- Insulated box that rides on a delivery robot's deck and is lifted off by hand, with meals or samples inside.
- Holds at least 25 litres under a lid that drops 14 mm into its mouth, and 30 kg of goods; about 36 kg in all when full.
- Deck: a rubber mat 440 × 390 × 6 mm with four 56 mm holes at x = ±155, y = ±135 from its centre. The box must find its place in them and not slide.
- Free deck round it: 580 mm wide, 600 mm long.
- People may grip it from any side, with gloves.
- Washed daily; dropped now and then.
- 200 a year, with little money for tooling.

Insulation and hard use call for a tough skin on both sides of a foam core. Rotational moulding makes that closed double wall in one piece from a cheap mould, and HDPE stands washing and drops. Foam is then poured in through a 20 mm hole in the bottom, which a plug closes.

The skins are 3 mm thick in a 48 mm wall, which leaves 42 mm of foam. The foot is 458 × 408 mm and the height 310. Inside, a depth of 270 mm gives about 31 litres under the lid.

All four sides have a grip 150 mm wide and 32 mm deep. If one person lifts the full box, each hand takes about 177 N on a flat ledge. But 36 kg is well over the 25 kg that is the usual limit for one person. A full box takes two people, with one hand in each of the four grips and about 88 N on it. The box's looks don't tell them so, and a label above each grip does: "36 kg, two people", in letters 15 mm high. It is a polyethylene print that is laid on the mould's wall and melts into the skin, so that washing doesn't lift it. The recesses run out at the foot and the walls taper 2°, so that the mould can draw off downward. The side faces of the grips taper 2° a side too, from 150 mm apart at the ledge to 165 mm at the foot: HDPE shrinks by 2 to 3%, so parallel faces would close in by 3 to 4.5 mm and clamp the mould between them. Behind the grips the insulation is thinner.

Four feet, 50 mm across, drop into the mat's holes with 3 mm play. They are 5 mm high, so the box rests on the 6 mm mat.

The model, in FreeCAD:

```python
"""Cargo box."""

import math
import FreeCAD as App
import Part
from FreeCAD import Vector

BOX_W = 458
BOX_L = 408
BOX_H = 310
BOX_CORNER = 16
BOX_DRAFT = 2
BOX_SKIN, BOX_WALL, BOX_FLOOR, FILL_HOLE = 3, 48, 40, 20  # double wall, foamed through a plugged hole
FEET_X = 155
FEET_Y = 135
FEET_D = 50
FEET_H = 5
FEET_FLANK = 30
GRIP_W, GRIP_H = 150, 215  # width at the ledge; the sides spread toward the foot, or the shrinking box would clamp the mould
GRIP_DEEP, GRIP_ROOT = 32, 4  # a flat ledge for the fingers
FLUTE_AT, FLUTE_W, FLUTE_H, FLUTE_DEEP = 148, 36, 285, 6


def tan(degrees):
    return math.tan(math.radians(degrees))


def four(x, y, about=(0, 0)):
    return [(about[0] + i * x, about[1] + j * y) for i in (-1, 1) for j in (-1, 1)]


BOX_RIM, BOX_FOOT, BOX_LIP, BOX_ROOT = 8, 6, 7, 2
MOUTH_W, MOUTH_L = (size + 2 * BOX_H * tan(BOX_DRAFT) - 2 * BOX_WALL for size in (BOX_W, BOX_L))
BOX_FILL = Vector(0, 0, FEET_H)


def level(shape, z):
    """The edges centred at height z."""
    return [edge for edge in shape.Edges if abs(edge.CenterOfMass.z - z) < 0.01]


def rounded(width, length, corner, z):
    """A rectangle with round corners, as a wire at height z."""
    x, y = width / 2 - corner, length / 2 - corner
    centres = [(x, y), (-x, y), (-x, -y), (x, -y)]
    arcs = [Part.makeCircle(corner, Vector(cx, cy, z), Vector(0, 0, 1), 90 * k, 90 * k + 90) for k, (cx, cy) in enumerate(centres)]
    lines = [Part.makeLine(arcs[k - 1].Vertexes[-1].Point, arcs[k].Vertexes[0].Point) for k in range(4)]
    return Part.Wire([edge for pair in zip(lines, arcs) for edge in pair])


def drafted(width, length, corner, start, end):
    """A rounded block from height start to end, wider toward the top."""
    grow = (end - start) * tan(BOX_DRAFT)
    return Part.makeLoft([rounded(width, length, corner, start),
                          rounded(width + 2 * grow, length + 2 * grow, corner + grow, end)], True, True)


def dimple(grow, root, tip):
    """A shallow cone on z = 0, blended into a collar under it: a foot, or a hollow in the bottom. grow makes it so much larger all round."""
    radius = FEET_D / 2 + grow * tan(45 - FEET_FLANK / 2)
    collar = Part.makeCylinder(FEET_D / 2 + 2 * BOX_FOOT, 1, Vector(0, 0, grow - 1))
    cone = collar.fuse(Part.makeCone(radius, radius - FEET_H * tan(FEET_FLANK), FEET_H, Vector(0, 0, grow)))
    cone = cone.makeFillet(tip + grow, level(cone, grow + FEET_H))
    inner = [edge for edge in level(cone, grow) if edge.Length < 2 * math.pi * (FEET_D / 2 + BOX_FOOT)]
    return cone.makeFillet(root - grow, inner)


def box_body(skin=0):
    """The double wall as one lump, or with skin the room in it."""
    box = drafted(BOX_W - 2 * skin, BOX_L - 2 * skin, BOX_CORNER - skin, skin, BOX_H - skin)
    box = box.cut(drafted(MOUTH_W + 2 * skin, MOUTH_L + 2 * skin, 25 + skin, BOX_H, BOX_FLOOR - skin))
    box = box.makeFillet(BOX_RIM - skin, level(box, BOX_H - skin))
    box = box.makeFillet(12 + skin, level(box, BOX_FLOOR - skin))
    sides = [App.Placement(Vector(0, 0, 0), App.Rotation(Vector(0, 0, 1), 90 * k))
             * App.Placement(Vector(0, -(BOX_L, BOX_W)[k % 2] / 2, 0), App.Rotation(Vector(1, 0, 0), 90 + BOX_DRAFT))
             for k in range(4)]
    for places, width, height, deep, root, draft in (([0], GRIP_W, GRIP_H, GRIP_DEEP, GRIP_ROOT, BOX_DRAFT),
                                                     ([-FLUTE_AT, FLUTE_AT], FLUTE_W, FLUTE_H, FLUTE_DEEP, FLUTE_DEEP + 1, 0)):  # shallow and round, flutes need no draft
        y, z = height + skin, deep + 2 + skin
        low = width / 2 + skin + (2 * height + skin) * tan(draft)
        high = low - 2 * y * tan(draft)
        profile = Part.makePolygon([Vector(-low, -y, -z), Vector(low, -y, -z), Vector(high, y, -z), Vector(-high, y, -z), Vector(-low, -y, -z)])
        recess = Part.Face(profile).extrude(Vector(0, 0, 2 * z))
        recess = recess.makeFillet(root + skin, recess.Edges)
        box = box.cut([recess.transformed((side * App.Placement(Vector(x, 0, 2), App.Rotation())).toMatrix())
                       for side in sides for x in places])
    outside = [face for face in box.Faces if max(abs(face.CenterOfMass.x), abs(face.CenterOfMass.y)) > BOX_L / 2 - skin]
    walls = sorted(outside, key=lambda face: face.Area)[-4:]
    lips = []
    for wall in walls:
        for edge in wall.Edges:
            centre = edge.CenterOfMass
            if skin + 1 < centre.z < FLUTE_H + 10 and min(abs(centre.x), abs(centre.y)) < FLUTE_AT + FLUTE_W:
                lips.append(edge)
    box = box.makeFillet(BOX_LIP - skin, lips)
    box = box.makeFillet(BOX_FOOT - skin, level(box, skin))
    foot = dimple(-skin, BOX_ROOT, BOX_FOOT).rotated(Vector(0, 0, 0), Vector(1, 0, 0), 180)
    box = box.fuse([foot.translated(Vector(x, y, 0)) for x, y in four(FEET_X, FEET_Y)])
    return box.cut(dimple(skin, BOX_FOOT, BOX_ROOT)).removeSplitter()


shell = box_body().cut(box_body(BOX_SKIN))
shell = shell.cut(Part.makeCylinder(FILL_HOLE / 2, 2 * BOX_SKIN, BOX_FILL))

result = shell  # the labels above the grips lie flush in the skin
Part.show(result)
```
